A service technician unscrews this cap by hand to change a motor brush, and with 12,000 made a year it must also insulate the live 24 V brush guide beneath it. It is built round a brass insert threaded M8 x 0.75, 9.6 mm in diameter and 5.5 mm long, whose open end is flush with the cap's own; screwed home, the cap presses a 6.8 mm contact disc, 0.3 mm thick, onto the end of the guide and holds a spring of 0.6 N under it. The cap turns in a 13.5 mm well, may stand at most 9 mm above the insert's open end, and sits on a motor that runs hot.

Heat and a live guide rule out bare metal and soft plastics, so the cap is bakelite, moulded round the brass insert. The brass takes the thread's wear and the bakelite keeps fingers off it. In a smooth 9.6 mm seat only the bakelite's shrinkage would keep the brass from turning or pulling out when the cap is tightened or unscrewed. So the insert's designer is asked for a straight knurl of 0.5 mm pitch, 9.6 mm over its crests, and round its middle a groove 1 mm wide and 0.3 mm deep, which leaves 0.5 mm of brass outside the thread. The cap is drawn with the rib that fills this groove; the knurl's print, which the brass itself forms in the mould, is left out of the model.

The outside is 13 mm at the base, 0.25 mm a side inside the well, which leaves 1.7 mm of wall round the insert there, and 1.36 mm under the flutes at the insert's upper end. Height is 7 mm: 5.5 mm for the insert, a 1.2 mm roof that clamps the contact disc, and a 0.3 mm dish in the top.

For grip there are 36 shallow flutes round the side, about 0.24 mm deep. They lean with the wall's 1° draft, so they keep their depth and the cap still leaves the mould in a straight pull. The top edge has a 0.6 mm chamfer.

The model, in CadQuery:

```python
"""Brush cap."""

from math import radians, tan
import cadquery as cq

EDGE = 0.3
CAP_D = 13
CAP_H = 7
CAP_FLUTES = 36
CAP_FLUTE_D = 0.6
CAP_CHAMFER = 0.6
CAP_DISH_D = 9.5
CAP_DISH = 0.3
INSERT_D = 9.6
INSERT_L = 5.5
INSERT_GROOVE_W = 1
INSERT_GROOVE = 0.3
DRAFT = 1


lean = tan(radians(DRAFT))
core, top = INSERT_D / 2, CAP_D / 2 - CAP_H * lean
# The bakelite fills the groove round the insert's middle; the print of its knurl is left out
rib, low, high = core - INSERT_GROOVE, (INSERT_L - INSERT_GROOVE_W) / 2, (INSERT_L + INSERT_GROOVE_W) / 2
cap = (
    cq.Workplane("XZ")
    .polyline([
        (core, 0), (CAP_D / 2, 0), (top + CAP_CHAMFER * lean, CAP_H - CAP_CHAMFER), (top - CAP_CHAMFER, CAP_H),
        (CAP_DISH_D / 2 + EDGE, CAP_H), (CAP_DISH_D / 2, CAP_H - CAP_DISH), (0, CAP_H - CAP_DISH), (0, INSERT_L), (core, INSERT_L),
        (core, high), (rib, high), (rib, low), (core, low),
    ])
    .close()
    .revolve(360, (0, 0, 0), (0, 1, 0))
)

flute = (
    cq.Workplane("XY")
    .cylinder(3 * CAP_H, CAP_FLUTE_D / 2)
    .rotate((0, 0, 0), (0, 1, 0), -DRAFT)
    .val()
)
flutes = (
    cq.Workplane("XY")
    .polarArray(CAP_D / 2 + CAP_FLUTE_D / 10, 180 / CAP_FLUTES, 360, CAP_FLUTES)
    .eachpoint(lambda loc: flute.moved(loc))
)

result = cap.cut(flutes)
```
